We need a folding propeller blade for a rotor that turns anticlockwise seen from above. Two blades make a 590 mm propeller.

Each blade swings 90 degrees either way about an upright pin, 25 mm from the shaft. A bronze bush, 10 mm outside and 8 mm long, is pressed into the blade and runs on the pin. Above and below, washers of 18 mm grip the blade with 8 mm between them. The hub's wall stands 11.2 mm from the pin's axis, on the shaft side, and must be cleared through the whole swing.

Each blade lifts 22 N in hover at 3,400 rpm and 45 N at 4,850 rpm. Blades must match closely in weight. They meet rain, sun and the odd stalk of grass. The yearly need is 360, plus spares.

A twisted blade that must repeat in weight, 360 times a year and more, is worth a mould. PA6-GF30 is stiff and tough enough, and it fills thin edges.

- **Root:** an eye of 18 mm, 8 mm high, fits between the washers, with a 10 mm seat for the bush. Round it runs a 5.5 mm web of 11 mm radius, which clears the hub by 0.2 mm. The heel is cut flat at 10.5 mm for the gate.
- **Pull:** about 44 g centred 130 mm from the shaft gives 0.044 x 0.130 x 508² = 1.5 kN. Beside the bush there are 86 mm², so 17 MPa.
- **Blade:** seen from above, it widens to 55 mm at 64 mm from the pin and narrows to the tip. Pitch falls from 20 to 7 degrees, because the tip moves faster. Thickness falls from 5.6 to 1.3 mm.
- **Moulding:** the edges keep a land of at least 1 mm so that they fill, and the root has 1 degree of draft.

Bending fatigue at the root is still to be tested.

The model, in build123d:

```python
"""Blade CCW."""

from functools import cache
from math import radians, tan
from build123d import *

PROP_D = 590
BUSH_D = 10
PIVOT_R = 25
ROOT_R = 11
ROOT_HEEL = 10.5
ROOT_WEB = 5.5
ROOT_T = 8
ROOT_L = 14
ROOT_DRAFT = 1
THRUST_D = 18
BLADE = [(10, 10.5, -10.5, 0, 5.2, 4.9, 0), (19, 10.5, -11, 4, 5.6, 4, 0), (31, 12.5, -20, 14, 5.5, 2.2, 0.5), (46, 15, -33, 20, 5.2, 1.1, 1.3), (64, 16, -39, 20, 4.9, 1, 1.9),
         (90, 16, -37, 17, 4.5, 1, 2), (125, 15, -32, 14, 4, 1, 1.9), (165, 13.5, -27, 11.5, 3.4, 1, 1.7), (205, 12, -22, 9.5, 2.8, 1, 1.4), (235, 11, -18, 8.5, 2.4, 1, 1.2),
         (253, 9, -16, 8, 2.1, 1, 0.9), (264, 4, -14.5, 7.5, 1.7, 1, 0.5), (PROP_D / 2 - PIVOT_R, -5, -13, 7, 1.3, 1, 0)]
CUT = Mode.SUBTRACT


def rods(d, spots, z0, z1, mode=Mode.ADD, on=Plane.XY):
    """A pattern of round bosses or holes."""
    with BuildSketch(on.offset(z0)) as s:
        with Locations(*spots):
            Circle(d / 2)
    extrude(s.sketch, z1 - z0, dir=on.z_dir, mode=mode)


def mean_line(f, lead, trail, pitch, camber):
    """The point at the share f of a blade's chord."""
    y = lead + (trail - lead) * f
    return y, y * tan(radians(pitch)) + 4 * camber * f * (1 - f)


def blade_section(x, lead, trail, pitch, thick, land, camber):
    """A cambered airfoil, thickest at a third of its chord."""
    swell = [(0, 0), (0.1, 0.65), (0.33, 1), (0.65, 0.68), (1, 0)]
    middle = [(*mean_line(f, lead, trail, pitch, camber), h * (thick - land)) for f, h in swell]
    upper = [(y, z + land / 2 + 0.75 * h) for y, z, h in middle]
    lower = [(y, z - land / 2 - 0.25 * h) for y, z, h in middle]
    steps = [f for f, _ in swell]
    with BuildSketch(Plane.YZ.offset(x)) as s:
        with BuildLine():
            add(Edge.make_spline([Vector(v) for v in upper], parameters=steps))
            add(Edge.make_spline([Vector(v) for v in lower], parameters=steps))
            Line(upper[0], lower[0])
            Line(upper[-1], lower[-1])
        make_face()
    return s.sketch


@cache
def make_blade_ccw():
    with BuildPart() as p:
        with BuildSketch():
            Circle(ROOT_R)
            Rectangle(2 * ROOT_HEEL, 2 * ROOT_L, mode=Mode.INTERSECT)  # flat for the gate
            with Locations((ROOT_L / 2, 0)):
                Rectangle(ROOT_L, 2 * ROOT_R)
        extrude(amount=ROOT_WEB / 2, both=True, taper=ROOT_DRAFT)
        with BuildSketch():  # the raised eye, which the washers grip
            Circle(THRUST_D / 2)
        extrude(amount=ROOT_T / 2, both=True, taper=ROOT_DRAFT)
        loft([blade_section(*row) for row in BLADE])
        rods(BUSH_D, [(0, 0)], -ROOT_T, ROOT_T, CUT)  # seat of the bronze bush
    return p.part


result = make_blade_ccw()
```
